- Retains the bearing and carries the shaft seal at the output end of a rover arm's forearm-roll joint.
- Datum: the housing's end face, z 0, with z outward along the shaft.
- Housing: 68 mm outside diameter, which the part must not exceed; eight M3 threads on a 61 mm circle.
- The bearing's outer ring is 55 mm across and stands 2.2 mm proud of the housing.
- The shaft has a 36 mm sealing land from z 4.2 to 7.2 and narrows to 30 mm beyond it.
- Seal: 36 x 47 x 4 mm.
- The next link is 88 mm away and is carried by the shaft alone.
- Tilt on the bearing: 55 N·m, from the payload and the wrist.
- Blown sand; one joint, so 1 a year.

Tilt tries to lift the bearing's outer ring, and this part holds it down. On eight screws the worst one sees 4 × 55 / (8 × 0.061) = 450 N, which an M3 carries.

Counterbores for those heads would reach within about 0.5 mm of the 68 mm rim. I turn a step instead: a flange 5 mm thick for the screws, and a 54 mm nose that rises 3 mm inside them. The heads end level with the nose.

Underneath, a recess 55 mm wide and 2 mm deep fits over the bearing's ring. It leaves 0.2 mm to the housing, so the screws clamp the bearing. Liquid gasket fills that gap at assembly, to keep the sand out. The seal sits in a 47 mm pocket behind a lip with a 37 mm bore, 0.5 mm clear of the land all round. Turned 6061, with the holes drilled in a jig.

The part in build123d (millimetres):

```python
"""Small seal ring. Here z 0 is the outer end of the nose, 8.2 mm out from the housing's end face; z points outward."""

from collections import namedtuple
from math import cos, radians, sin
from build123d import *

Reducer = namedtuple("Reducer", "size d pilot flange pcd screw reach cup boss bore boss_pcd boss_count boss_screw pin_pcd pin")
SIZE_20 = Reducer(20, 70, 54, 7.5, 62, 3, 21.5, 50, 32, 16, 24, 8, 5, 27, 3)
SIZE_17 = Reducer(17, 60, 48, 6.5, 54, 3, 20, 42, 27.2, 10, 19, 6, 5, 21.5, 3)
Drive = namedtuple("Drive", "name reducer d length cap nose nose_pcd screw bearing seal clamp motor_d motor_l motor_pcd pilot well")
MEDIUM = Drive("Medium", SIZE_20, 82, 74, 21, 82, 69, 4, (35, 60, 10), (40, 47, 4), 3, 36, 70, 28, 22, 37)  # RB3510
SMALL = Drive("Small", SIZE_17, 68, 69, 18.5, 54, 61, 3, (30, 55, 10), (36, 47, 4), 3, 28, 75, 22, 16, 46)
DOWEL_D = 5
SEAL_RING_T = 8
BEARING_TOP = -6
SEAL_AT = -5.5
CLEAR = {3: 3.4, 4: 4.5, 5: 5.5, 6: 6.6}  # ISO 273
HEAD = {3: 5.5, 4: 7, 5: 8.5, 6: 10}
UP = (0, 0, 1)
HANGING = (Align.CENTER, Align.CENTER, Align.MAX)
ADD, CUT = Mode.ADD, Mode.SUBTRACT


def polar(r, angle):
    return r * cos(radians(angle)), r * sin(radians(angle))


def circle(pcd, count, start=0):
    return [polar(pcd / 2, start + 360 * k / count) for k in range(count)]


def spots(way, level, points):
    """Places on a face that looks along `way` and lies at `level` on that axis; points are the other two coordinates."""
    axis = [abs(v) for v in way].index(1)
    return [Location(Plane((*p[:axis], level, *p[axis:]), z_dir=way)) for p in points]


def outline(points, radius=0):
    """A polygon with rounded corners; a third number gives a corner a radius of its own."""
    if sum(a[0] * b[1] - a[1] * b[0] for a, b in zip(points, points[1:] + points[:1])) < 0:
        points = points[::-1]
    with BuildSketch() as sketch:
        Polygon(*[p[:2] for p in points], align=None)
        for p in points:
            if r := p[2] if len(p) > 2 else radius:
                fillet(sketch.vertices().sort_by_distance((*p[:2], 0))[0], r)
    return sketch.sketch


def turned(profile, mode=ADD):
    """A body of revolution about z through (diameter, z) points; a third number is a chamfer."""
    points = []
    for before, p, after in zip(profile[-1:] + profile[:-1], profile, profile[1:] + profile[:1]):
        here = Vector(p[0] / 2, p[1])
        corners = [here + (Vector(q[0] / 2, q[1]) - here).normalized() * p[2] for q in (before, after)] if len(p) > 2 else [here]
        points += [(c.X, c.Y) for c in corners]
    revolve(Plane.XZ * outline(points), Axis.Z, mode=mode)


def holes(places, d, depth, sink=0, counter=None):
    with Locations(*places):
        Cylinder(d / 2, depth, align=HANGING, mode=CUT)
        if sink:
            Cone(d / 2, sink / 2, (sink - d) / 2, align=HANGING, mode=CUT)
        if counter:
            Cylinder(counter[0] / 2, counter[1], align=HANGING, mode=CUT)


def nose_holes(size):
    return circle(size.nose_pcd, 8, 22.5)


DOWELS = circle(MEDIUM.nose_pcd, 2)  # they take a medium drive's torque to its link
size = SMALL

(shaft, seal, wide), seat, stepped = size.seal, size.bearing[1], size.nose < size.d
rim = [(size.d, -size.screw, 0.5), (size.nose, -size.screw)] if stepped else []
with BuildPart() as p:
    turned([(seat, -SEAL_RING_T, 0.3), (size.d, -SEAL_RING_T, 0.5), *rim, (size.nose, 0, 0.5), (shaft + 1, 0), (shaft + 1, SEAL_AT + wide), (seal, SEAL_AT + wide), (seal, BEARING_TOP, 0.3), (seat, BEARING_TOP)])
    holes(spots(UP, 0, nose_holes(size)), CLEAR[size.screw], SEAL_RING_T, counter=None if stepped else (HEAD[size.screw] + 0.5, size.screw))
    if size is MEDIUM:
        holes(spots(UP, 0, DOWELS), DOWEL_D, SEAL_RING_T)

result = p.part
```
